A piston of 80 mm diameter needs a soft final stop at each end of its stroke. The stop sits in an annular pocket in the end cap. Heights are from the pocket's mouth.

- Pocket: 56 to 76.4 mm diameter at the mouth, 11.5 mm deep, both walls closing in by 3°. Where the walls and the rib meet the floor, the corners are rounded by 1 mm.
- A groove in the outer wall, 77.8 mm across, runs from 1.9 to 3.1 mm below the mouth.
- A rib crosses the pocket up to 3.5 mm below the mouth. At its top it spans -15 to +12 mm from the centre line in one cap and the mirror of that in the other; its flanks widen by 3° toward the floor. One part must suit both.
- The piston's flat face, 40 to 75.5 mm diameter, must meet the stop 1.8 mm above the mouth and never touch metal.
- Load: 5.0 kN steady, or a blow from 10 kg at 0.7 m/s.
- Air must cross the stop while the piston rests on it.
- Oil mist, -20 to 80 °C. 20,000 a year.

NBR stands the oil and moulds to this shape in one piece. We choose 90 Shore A, because the ring must carry 5.0 kN and has only 1.8 mm to give.

The ring comes within 0.1 mm of its pocket's walls. The walls then stop it from spreading, which stiffens it, and little dead air is left. From 2 mm below the mouth it narrows to a face about 7 mm wide. Less its slots, that face is some 1,200 mm², so the steady load presses on it with about 4 MPa. The blow should take about 1.1 mm, to be tested.

A bead on the outside, 77.6 mm across, snaps into the wall's groove and holds the ring without glue. The notch over the rib is 30.4 mm wide and symmetrical, so the same ring drops into either cap. Its lower edges are rounded by 1.2 mm, like the ring's other lower edges; left square, one of them would bite about 0.2 mm into the round at the rib's foot.

Six slots, 5 mm wide, run across the face and end 0.5 mm below the pocket's mouth. They let air through while the piston rests on the ring.

CAD program (CadQuery, mm):

```python
"""Buffer. The stop ring, held by a bead in the wall of the cap's pocket. It fills the pocket, which stiffens it and leaves little dead air.

The pocket's mouth is at z = 17 (CAP), its floor at z = 5.5; the piston meets the ring from +z.
"""

from math import radians, tan
import cadquery as cq

BORE = 80
CAP = 17
POCKET_IN, POCKET_OUT, POCKET_FLOOR = 56, 76.4, 5.5
BEAD_GROOVE_D, BEAD_GROOVE_AT, BEAD_GROOVE_W = 77.8, 13.9, 1.2
BRIDGE, BRIDGE_TOP = (-15, 12), 13.5
CORE_DRAFT = 3
CORE_R = 1
BUFFER_PROUD, BUFFER_PLAY, BUFFER_SLOTS = 1.8, 0.1, 6  # NBR of 90 Shore A: it gives about 0.5 under 3.0 kN and 0.7 under 5.0 kN
BEAD_TOP = BEAD_GROOVE_AT + BEAD_GROOVE_W - 0.1


def slope(degrees):
    return tan(radians(degrees))


def bridge(left, right, top):
    """The rib across the pocket, its flanks widening toward the floor. Cut from the ring with some play, it leaves the notch."""
    low = POCKET_FLOOR - 1
    foot = (top - low) * slope(CORE_DRAFT)
    return (
        cq.Workplane("XZ")
        .polyline([(left - foot, low), (right + foot, low), (right, top), (left, top)])
        .close()
        .extrude(-BORE / 2)
        .faces(">Z")
        .edges("|Y")
        .fillet(CORE_R)
    )


inner, outer, top = POCKET_IN / 2 + BUFFER_PLAY, POCKET_OUT / 2 - BUFFER_PLAY, CAP + BUFFER_PROUD
deep, neck = ((CAP - z) * slope(CORE_DRAFT) for z in (POCKET_FLOOR, BEAD_TOP))
bead = [(outer - (CAP - BEAD_GROOVE_AT) * slope(CORE_DRAFT), BEAD_GROOVE_AT), (BEAD_GROOVE_D / 2 - BUFFER_PLAY, BEAD_TOP - 0.4), (BEAD_GROOVE_D / 2 - BUFFER_PLAY, BEAD_TOP)]
ring = (
    cq.Workplane("XZ")
    .polyline([
        (inner + deep, POCKET_FLOOR), (outer - deep, POCKET_FLOOR), *bead, (outer - neck, BEAD_TOP),
        (outer - 1.7, top), (inner + 1.3, top), (inner + neck, BEAD_TOP)])
    .close()
    .revolve(360, (0, 0, 0), (0, 1, 0))
    .faces(">Z")
    .edges()
    .fillet(0.5)
)
ring = ring.cut(bridge(BRIDGE[0] - 0.2, 0.2 - BRIDGE[0], BRIDGE_TOP + 0.2))
# All lower edges, the notch's too, clear the rounds at the pocket's floor
ring = ring.faces("<Z").edges().fillet(1.2)
# Slots let the air cross the ring while the piston lies on it
slots = (
    cq.Workplane("XY", origin=(0, 0, CAP - 0.5))
    .polarArray((inner + outer) / 2, 90, 360, BUFFER_SLOTS)
    .rect(outer - inner + 3, 5)
    .extrude(BUFFER_PROUD + 0.5)
)

result = ring.cut(slots)
```
